Low in the front of a white clean-room cabinet, a fixed panel surrounds a lift-out cover through which the waste trap is serviced. The panel fills an opening 620 mm wide and 360 mm high between slotted profiles, whose slots are 12.2 mm deep with 8.2 mm mouths, and it slides down the side slots from above; the cover, 466 x 254 x 8 mm with 2.5 mm corners, sits in the middle, flush with its outer face, against a frame 506 x 294 mm that is joined to the panel's back and holds the cover by magnets with 32 N. The room is kept at 18 to 25 °C, surfaces are wiped down, and 150 are built a year.

This panel has to sit in slots without screws and give the cover a clean edge. I rout it from 8 mm white polypropylene sheet, which does not corrode when wiped and can be welded to a frame of the same plastic. At 150 a year a routing program is enough, with no mould to pay for.

The blank is 643 x 383 mm, so each edge enters its slot by 11.5 mm and leaves 0.7 mm behind it. Polypropylene grows a lot: 643 x 0.00015 x 7 K = 0.7 mm over the room's range, against 1.4 mm of room in all. A panel cut to the full slot depth would bow.

The edges are thinner than the sheet. Extruded 8 mm sheet can come about 0.3 mm thick, 8.3 mm against mouths of 8.2 mm, and a panel left at that thickness would not enter its slots. So the back of all four edges is routed down to 7.8 mm, with the outer face on the router's table, which leaves 0.4 mm of room however thick the sheet is. The thinned edge is 13 mm wide, so its step stays 0.8 mm outside the mouth even where the panel touches the slot's floor.

The cut-out is 468 x 256 mm, 1 mm larger than the cover all round, with corners of 3.5 mm that keep the gap even. It leaves 19 mm of lap for the frame behind. Pulling the cover off draws that frame against the panel's back, so the 32 N does not peel the weld.

The part in build123d (millimetres):

```python
"""Access panel."""

from build123d import *

CUT = Mode.SUBTRACT
PLATE_3_8 = 9.53


def span(width, middle=0):
    return middle - width / 2, middle + width / 2


PROFILE = 40
FRAME_W, FRAME_H = 700, 1700
RAIL_L = FRAME_W - 2 * PROFILE
CASTOR_H = 100
FOOT_T = PLATE_3_8
FRAME_Z = CASTOR_H + FOOT_T
RAIL_Z = [FRAME_Z + PROFILE / 2 + rise for rise in (0, 400, 615, 830, 1445, FRAME_H - PROFILE)]
PANEL_T, PANEL_IN = 8, 11.5  # the rest of the slot lets a warm panel grow
EDGE_T, EDGE_W = 7.8, 13  # sheet may come 8.3 thick, and the slots' mouths are 8.2
COVER_W = 466
COVER_H = 254
COVER_GAP = 1


def block(xs, ys, zs, mode=Mode.ADD):
    with Locations((sum(xs) / 2, sum(ys) / 2, sum(zs) / 2)):
        Box(abs(xs[1] - xs[0]), abs(ys[1] - ys[0]), abs(zs[1] - zs[0]), mode=mode)


def pads(windows, radius, plane=Plane.XY, grow=0):
    """Rounded rectangles of (x, y, width, height)."""
    with BuildSketch(plane) as sketch:
        for x, y, wide, high in windows:
            with Locations((x, y)):
                RectangleRounded(wide + 2 * grow, high + 2 * grow, radius + grow)
    return sketch.sketch


def bay(low, high):
    return RAIL_Z[high] - RAIL_Z[low] - PROFILE


def panel_blank(wide, high):
    """A panel for an opening of that size, its edges thinned at the back; its outer face lies on z = 0."""
    block(span(wide + 2 * PANEL_IN), span(high + 2 * PANEL_IN), (-EDGE_T, 0))
    block(span(wide + 2 * (PANEL_IN - EDGE_W)), span(high + 2 * (PANEL_IN - EDGE_W)), (-PANEL_T, 0))


with BuildPart() as panel:
    panel_blank(RAIL_L, bay(0, 1))
    extrude(pads([(0, 0, COVER_W, COVER_H)], 2.5, grow=COVER_GAP), -PANEL_T, mode=CUT)

result = panel.part
```
